This is the rear face of a sweeping robot's body. The attendant pulls a wheeled hopper out beneath it. Heights are from the ground; depths are behind the rear axle.
- Outer surface: gently crowned, 322 deep at the middle, and it continues the flanks and roof. The roof ends at 196.5.
- A steel frame plate has its face at 241, with M6 threads at (±255, 775) and (±272, 505).
- The hopper's tube handle, 25 thick and 535 wide, stands at 302 and reaches up to 797. A gloved hand must get behind it.
- The hopper is 606 wide and 353 high; its runners, at a height of about 310, make it 616 wide. Its wheels stand further out, and reach up to 160. A latch hook comes out in the middle, up to 423 where it leaves the frame plate.
- Lamp: 630 × 52 with round ends, at 905.
- Console: four M4 screws at (±147, 494) and (±95, 715), with cables between them.
- Camera, 16 across, at 963; sonar leads at (±363, 498).
- Sun, rain, knocks; 300 a year.

A crowned panel nearly 900 mm wide, at 300 a year, suits vacuum forming in ABS over a one-sided mould. The sides and the bay stretch the sheet to about 1.5 times its area, so it starts 6 mm thick to leave a wall of about 4 mm. The panel is then drilled in a jig, trimmed on the router and painted.

The handle shapes it. A bay 668 mm wide is sunk to a depth of 245, so 44 mm stay free behind the tube for a gloved hand, and the handle lies within the body's outline. The bay's back, 4 mm thick, rests flat on the frame plate at 241, where four 9 mm holes take the screws. They are that wide for the sun: ABS grows about 0.08 mm per metre and kelvin more than steel, which at 40 K is 0.9 mm at the screws 272 mm from the middle. Holes of 6.6 mm would leave an M6 screw only 0.3 mm each way; these leave 1.5 mm. The screws have flanged heads, 13.6 mm wide, which cover the holes even at the end of that play.

The bay is about 77 mm deep. Its walls have 5° of draft, with an 8 mm radius at the floor and 12 mm at the rim, so the sheet draws in without thinning sharply and releases.

Below, an opening 636 mm wide runs up to 425 mm. It clears the hopper's body by 15 mm a side, its runners by 10 mm, and the hook by 2 mm, or by 0.5 mm if the shell is screwed on at the bottom of its play. The shell's lower edge, at 172 mm and above, lets the wheels pass beneath. The console's cables pass through a window of 150 × 250 mm that the console hides.

The model, in build123d:

```python
"""Tail shell."""

import math
from functools import cache
from build123d import *

FLANK_X, FLANK_AT, FLANK_CROWN, FLANK_TWIST = 445, (-515, 295), (8900, 3600), 33000
NOSE_Y, NOSE_AT, NOSE_CROWN, NOSE_RAKE_AT, NOSE_RAKE = -1114, 190, (2100, 3450), 500, 1880
TAIL_Y, TAIL_AT, TAIL_CROWN = 322, 880, (5000, 1900)
ROOF_Z, ROOF_AT, ROOF_CROWN = 1044, -360, (1070, 2770, 3300)
BLEND_FLANK, BLEND_NOSE, BLEND_TAIL, BLEND_ROOF, BLEND_FULL = (120, 90), (365, 220), (155, 120), (520, 155), 2.4
FLARE, FLARE_TAIL, FLARE_RAMP, FLARE_R = 17, 12, 75, 230  # the rear fender
FLARE_FOOT, FLARE_CREST, FLARE_LEAN = (-505, 85), (160, 650), 0.165
TUCK, TUCK_Z, TUCK_Y = 11, 330, -760  # the chin
WALL = 4
BOND = 0.1
PATCHES = {
    "side": ((-150, -380, 480), (1, 0, 0), (-51, 51), (-39, 45), 1.5),
    "front": ((0, -600, 480), (0, -1, 0), (-60, 60), (-38, 42), 2.5),
    "hood": ((0, -400, 520), (0, -1, 1), (-66, 66), (-60, 45), 3),
    "roof": ((0, -160, 400), (0, 0, 1), (-46, 46), (-46, 46), 2),
    "tail": ((0, -150, 560), (0, 1, 0), (-58, 58), (-54, 58), 1.6),
}
TAIL_SEAM = 198
TAIL_KINK = 280
TAIL_FOOT = (228, 172)
TAIL_HEM = (345, 192)
TAIL_FLAT = 433
POD_AT = (357, 498)
BAY_W, BAY_TOP, BAY_R, BAY_Y, BAY_DRAFT, BAY_FILLET, BAY_RIM, BAY_HEM, BAY_GAP = 668, 830, 75, 245, 5, 8, 12, 425, 636
BAY_SCREWS = [(255, 775), (272, 505)]
TAIL_LAMP_L = 630
TAIL_LAMP_H = 52
TAIL_LAMP_Z = 905
CAMERA_D = 16
REAR_CAMERA = (0, 304, 963)
CONSOLE_SCREWS = [(147, 494), (-147, 494), (95, 715), (-95, 715)]
X, Y, Z = Vector(1, 0, 0), Vector(0, 1, 0), Vector(0, 0, 1)
CUT = Mode.SUBTRACT
SIDES = (1, -1)


def both(points):
    """Each point and its mirror image across the centre line."""
    return [(s * p[0], *p[1:]) for p in points for s in SIDES]


def path(corners, closed=True):
    """A wire through corners (u, v) or (u, v, radius)."""
    spots, count, runs = [Vector(c[0], c[1]) for c in corners], len(corners), []
    for k, (corner, spot) in enumerate(zip(corners, spots)):
        if len(corner) > 2 and corner[2]:
            back, on = (spots[k - 1] - spot).normalized(), (spots[(k + 1) % count] - spot).normalized()
            half = math.acos(back.dot(on)) / 2
            leg, crown = corner[2] / math.tan(half), corner[2] / math.sin(half) - corner[2]
            runs.append([spot + back * leg, spot + (back + on).normalized() * crown, spot + on * leg])
        else:
            runs.append([spot])
    edges = []
    for k, run in enumerate(runs):
        edges += [Edge.make_three_point_arc(*run)] if len(run) == 3 else []
        if (closed or k < count - 1) and (runs[(k + 1) % count][0] - run[-1]).length > 1e-6:
            edges.append(Edge.make_line(run[-1], runs[(k + 1) % count][0]))
    return Wire(edges)


def figure(corners, grow=0):
    """The face inside such a wire, grown all round."""
    wire = path(corners).offset_2d(grow) if grow else path(corners)
    face = Face(wire)
    return face if face.normal_at().Z > 0 else -face


def outline(corners, grow=0, mode=Mode.ADD):
    """Draws that face in the open sketch."""
    add(figure(corners, grow), mode=mode)


def rounds(points, diameter, mode=CUT):
    """Draws round holes in the open sketch."""
    with Locations(*points):
        Circle(diameter / 2, mode=mode)


def bore(diameter, start, way, depth, mode=CUT):
    """A hole in the open part, from a point along a direction."""
    add(Solid.make_cylinder(diameter / 2, depth, Plane(origin=start, z_dir=way)), mode=mode)


def side_at(x):
    """The place of a plate that is drawn in the side view and grows toward +x."""
    return Plane.YZ.offset(x).location


def cross_at(y):
    """The place of a plate that is drawn in the front view and grows toward -y."""
    return Plane.XZ.offset(-y).location


def ease(t):
    t = min(max(t, 0), 1)
    return t * t * (3 - 2 * t)


def between(pair, t):
    return pair[0] + (pair[1] - pair[0]) * ease(t)


def fullness(x, y, z):
    """Under 1 inside the body, 1 on its skin."""
    behind = y - FLARE_FOOT[0] - FLARE_LEAN * (z - FLARE_FOOT[1])
    below = FLARE_CREST[1] - z + FLARE_LEAN * (y - FLARE_CREST[0])
    flare = ease((FLARE_R - math.hypot(max(FLARE_R - behind, 0), max(FLARE_R - below, 0))) / FLARE_RAMP)
    tuck = TUCK * ease((TUCK_Z - z) / 120) * ease((TUCK_Y - y) / 150)
    flank = FLANK_X - (y - FLANK_AT[0]) ** 2 / (2 * FLANK_CROWN[0]) - (z - FLANK_AT[1]) ** 2 / (2 * FLANK_CROWN[1]) - (z - 500) * (y + 400) / FLANK_TWIST + FLARE * flare - tuck
    nose = NOSE_Y + x * x / (2 * NOSE_CROWN[0]) + (z - NOSE_AT) ** 2 / (2 * NOSE_CROWN[1]) + max(z - NOSE_RAKE_AT, 0) ** 3 / NOSE_RAKE ** 2 + tuck
    tail = TAIL_Y - x * x / (2 * TAIL_CROWN[0]) - max(z - TAIL_AT, 0) ** 2 / (2 * TAIL_CROWN[1]) + FLARE_TAIL * flare
    roof = ROOF_Z - x * x / (2 * ROOF_CROWN[0]) - (y - ROOF_AT) ** 2 / (2 * ROOF_CROWN[1 if y < ROOF_AT else 2])
    high = (z - 550) / 500
    faces = ((abs(x) - flank, between(BLEND_FLANK, (y + 300) / 600)), (nose - y, between(BLEND_NOSE, high)), (y - tail, between(BLEND_TAIL, high)), (z - roof, between(BLEND_ROOF, (y + 900) / 1100)))
    return sum(max(1 + past / blend, 0) ** BLEND_FULL for past, blend in faces)


def on_skin(start, way):
    """Where a line from inside the body meets the skin, and the skin's normal there."""
    (x, y, z), (u, v, w) = start, Vector(way).normalized()
    near, far = 0, 1300
    for _ in range(26):
        t = (near + far) / 2
        near, far = (t, far) if fullness(x + t * u, y + t * v, z + t * w) < 1 else (near, t)
    x, y, z = x + t * u, y + t * v, z + t * w
    return Vector(x, y, z), Vector(*(fullness(x + i, y + j, z + k) - fullness(x - i, y - j, z - k) for i, j, k in ((0.5, 0, 0), (0, 0.5, 0), (0, 0, 0.5)))).normalized()


@cache
def sections(patch):
    eye, sight, across, up, step = PATCHES[patch]
    view = Plane(origin=eye, x_dir=Y if patch == "side" else X, z_dir=sight)
    rise = view.y_dir * (1 if view.y_dir.dot(Z + Y * 0.1) > 0 else -1)
    slopes = lambda span: [math.tan(math.radians(span[0] + k * step)) for k in range(round((span[1] - span[0]) / step) + 1)]
    return [[on_skin(eye, view.z_dir + view.x_dir * u + rise * v) for u in slopes(across)] for v in slopes(up)]


@cache
def under(patch, depth=0):
    """All that lies behind a patch of the skin, from that depth inward: a loft through its sections, drawn back into the body."""
    curves = [Wire([Edge.make_spline([p - n * depth for p, n in row], parameters=list(range(len(row))))]) for row in sections(patch)]
    return Solid.extrude(Shell.make_loft(curves).face(), Vector(PATCHES[patch][1]).normalized() * -(700 + 2 * depth))


def box_corners(w, h, centre=(0, 0)):
    return [(centre[0] + i * w / 2, centre[1] + j * h / 2) for i, j in ((1, -1), (1, 1), (-1, 1), (-1, -1))]


def bay(wall=0):
    """The punch of the rear bay."""
    rise, lean = 120, math.tan(math.radians(BAY_DRAFT))
    rims = []
    for y in (BAY_Y - wall, BAY_Y + rise):
        grow = wall / math.cos(math.radians(BAY_DRAFT)) + (y - BAY_Y) * lean
        w, top, r = BAY_W / 2 + grow, BAY_TOP + grow, BAY_R + grow
        rims.append(cross_at(y) * path([(w, -50), (w, top, r), (-w, top, r), (-w, -50)]))
    punch = Solid.make_loft(rims, ruled=True)
    return punch.fillet(BAY_FILLET + wall, [e for e in punch.edges().group_by(Axis.Y)[0] if e.center().Z > 0])


@cache
def tail_under(wall=0):
    sunk = (under("tail", wall) & Solid.make_box(1000, 300, 1000, Plane(origin=(-500, 150, 140)))).cut(bay(wall)).solid()
    rim = [e for e in sunk.faces().sort_by(SortBy.AREA).filter_by(GeomType.BSPLINE)[-1].edges() if e.center().Y > BAY_Y and e.center().Z > 150]
    return sunk.fillet(BAY_RIM - wall, rim)


def cut_from_skin(sketch, outside, inside, punches=(), half_width=500):
    """Makes the open part the sheet between two bodies, as far as a sketch in the side view covers it."""
    covered = outside & extrude(sketch, half_width, both=True, mode=Mode.PRIVATE)
    for punch in punches:
        covered = covered.cut(punch)
    add(covered.cut(inside))


def tail_lamp(grow=0, height=TAIL_LAMP_H):
    return figure([(*c, height / 2 - 1 + grow) for c in box_corners(TAIL_LAMP_L + 2 * grow, height + 2 * grow, (0, TAIL_LAMP_Z))])


@cache
def make_tail_shell():
    with BuildPart() as shell:
        cut_from_skin(side_at(0) * figure([TAIL_FOOT, TAIL_HEM, (TAIL_HEM[0], 1050), (TAIL_SEAM, 1050), (TAIL_SEAM, TAIL_KINK, 60)]), tail_under(), tail_under(WALL), half_width=TAIL_FLAT)
        with BuildSketch(Plane.XZ.offset(-TAIL_SEAM - 12)):
            add(tail_lamp(BOND))
            outline([(BAY_GAP / 2, 100), (BAY_GAP / 2, BAY_HEM, 12), (-BAY_GAP / 2, BAY_HEM, 12), (-BAY_GAP / 2, 100)])
            rounds(both(BAY_SCREWS), 9, Mode.ADD)  # leaves M6 screws 1.5 each way, as the shell outgrows the steel frame in the sun
            rounds(CONSOLE_SCREWS, 4.5, Mode.ADD)
            outline([(*c, 12) for c in box_corners(150, 250, (0, 600))])  # behind the console
        extrude(amount=-150, mode=CUT)
        bore(CAMERA_D + 2, REAR_CAMERA, -Y, 70)
        for x, z in both([POD_AT]):
            bore(8, (x + math.copysign(6, x), 340, z), -Y, 50)
    return shell.part


result = make_tail_shell()
```
